At the front of a gauge's contact stack, a cover strip must shield live parts at up to 380 V and stop two live setting pins just past the ends of the scale. The datum is the pointer's axis and the front face of the top deck. M2 screws with 1.6 mm heads come through at (0, -14) and (0, -25) and clamp the whole stack through this piece. A live post with its rotating hubs, 9 mm across, stands 3.5 mm high on the axis, and a live terminal lies at (0, -32). The pins are 1.6 mm thick at 15.2 mm radius and should stop 29.6° either side of straight down, pushed by hand with a few newtons. The pins stand 10.2 mm high. A setting arm sweeps over all else at 8.6 mm, but its hub, 8 mm across, comes down to 7.2 mm on the axis with the spindle's riveted end. It is for 20,000 gauges a year.

The pins are live and lean on its edges, so the strip is an insulator: glass-filled PBT, V0 grade, injection moulded with its legs in one piece.

The stop angle sets the width. At 29.6° a pin's centre is 15.2 × sin 29.6° = 7.5 mm from the centreline. Less its 0.8 mm radius, the edge must stand at 6.7 mm, so the strip is 13.4 mm wide. A round end of the same width covers the post and its hubs, and the other end reaches 38.5 mm down, past the terminal.

Two legs, 5 mm tall, surround the screws and pass their clamping force to the deck. They hold the 1 mm plate 1.5 mm above the post. The screw heads then end at 5 + 1 + 1.6 = 7.6 mm, 1 mm below the setting arm. The plate's front, at 6 mm, lies 1.2 mm below the arm's hub. The legs taper from 4.4 to 4.2 mm so that they leave the mould.

The model, in build123d:

```python
"""Rating strip. The origin is on the pointer's axis in the plate's rear face, 5 mm in front of the deck; z points to the front."""

from build123d import *

STACK_SCREWS = [(0, -14), (0, -25)]
SPACER_H, STRIP_W, STRIP_T, STRIP_END = 5, 13.4, 1, -38.5


def revolved(*points):
    """A round body from its half section: (r, z), or (r, z, corner radius)."""
    with BuildPart() as body:
        with BuildSketch(Plane.XZ) as half:
            Polygon(*[p[:2] for p in points], align=None)
            for r, z, corner in (p for p in points if len(p) == 3):
                fillet(half.vertices().sort_by_distance((r, z, 0))[0], corner)
        revolve(axis=Axis.Z)
    return body.part


# an insulator, as the live setting pins stop on its edges
with BuildPart() as strip:
    with BuildSketch() as outline:
        Rectangle(STRIP_W, -STRIP_END, align=(Align.CENTER, Align.MAX))
        fillet(outline.vertices().group_by(Axis.Y)[0], 0.5)
        Circle(STRIP_W / 2)
    extrude(amount=STRIP_T)
    with Locations(STACK_SCREWS):  # two legs
        add(revolved((0, -SPACER_H), (2.1, -SPACER_H), (2.2, 0), (0, 0)))
        Hole(1.15)

result = strip.part
```
